A rotating laser scanner must sit level on the deck of a hospital robot and come off from above for exchange. This part goes between scanner and deck. All positions are from the scanner's axis.

- The scanner is 76 mm across and weighs 190 g. Its flat underside has four M3 threads, 7 mm deep, on a 34 mm square, and a socket of 13 × 6 mm in the middle for a cable from below.
- The deck has a 60 mm opening under the scanner, and M3 threads at a radius of 46 mm, at 30, 150 and 270 degrees. It ends 67 mm ahead of the axis.
- A cover lies 5 mm above the deck, with a 78 mm opening for the scanner.
- An upper deck, which carries the tank, stands 50 mm above this deck and reaches over the scanner. Its four posts pass through the cover.
- Wiping and disinfectant mist reach the area.
- Yearly need: 300.

The scanner's threads face down, but it has to come off from above. A plate larger than the scanner solves that: the scanner is screwed to it on the bench, and the plate to the deck from on top.

It is a 104 mm disc of 3 mm aluminium, laser cut and powder coated. The three outer screws have 5.7 mm heads at a radius of 46 mm, so they start 5 mm outside the scanner, where a key reaches them once the cover is off. The cover lifts off its posts only after the tank and the upper deck, so an exchange of the scanner starts with those. The heads of the three outer screws are 1.65 mm high. With the plate that makes 4.65 mm, just under the cover at 5 mm.

The heads of the scanner's own four screws lie below the plate. They reach out to a radius of 27 mm and so drop into the deck's 60 mm opening. An 8 mm screw takes 5 of the thread's 7 mm. The 26 mm hole in the middle lets the plug reach the socket.

The part in build123d (millimetres):

```python
"""Lidar plate."""

import math
from build123d import *

def sin(degrees):
    return math.sin(math.radians(degrees))


def cos(degrees):
    return math.cos(math.radians(degrees))


def polar(r, degrees):
    return (r * cos(degrees), r * sin(degrees))


def four(x, y, about=(0, 0)):
    return [(about[0] + sx * x, about[1] + sy * y) for sy in (1, -1) for sx in (1, -1)]


CLEAR = {3: 3.4, 4: 4.5, 5: 5.5, 6: 6.6}  # ISO 273 medium
DECK_T = 3
LIDAR_SCREWS, LIDAR_FEET = four(17, 17), [polar(46, angle) for angle in (30, 150, 270)]
LIDAR_PLATE_D = 104
LIDAR_PLUG_HOLE = 26
CUT = Mode.SUBTRACT


def holes(d, at):
    with Locations(*at):
        Circle(d / 2, mode=CUT)


with BuildPart() as plate:
    with BuildSketch():
        Circle(LIDAR_PLATE_D / 2)
        holes(LIDAR_PLUG_HOLE, [(0, 0)])
        holes(CLEAR[3], LIDAR_SCREWS + LIDAR_FEET)
    extrude(amount=DECK_T)

result = plate.part
```
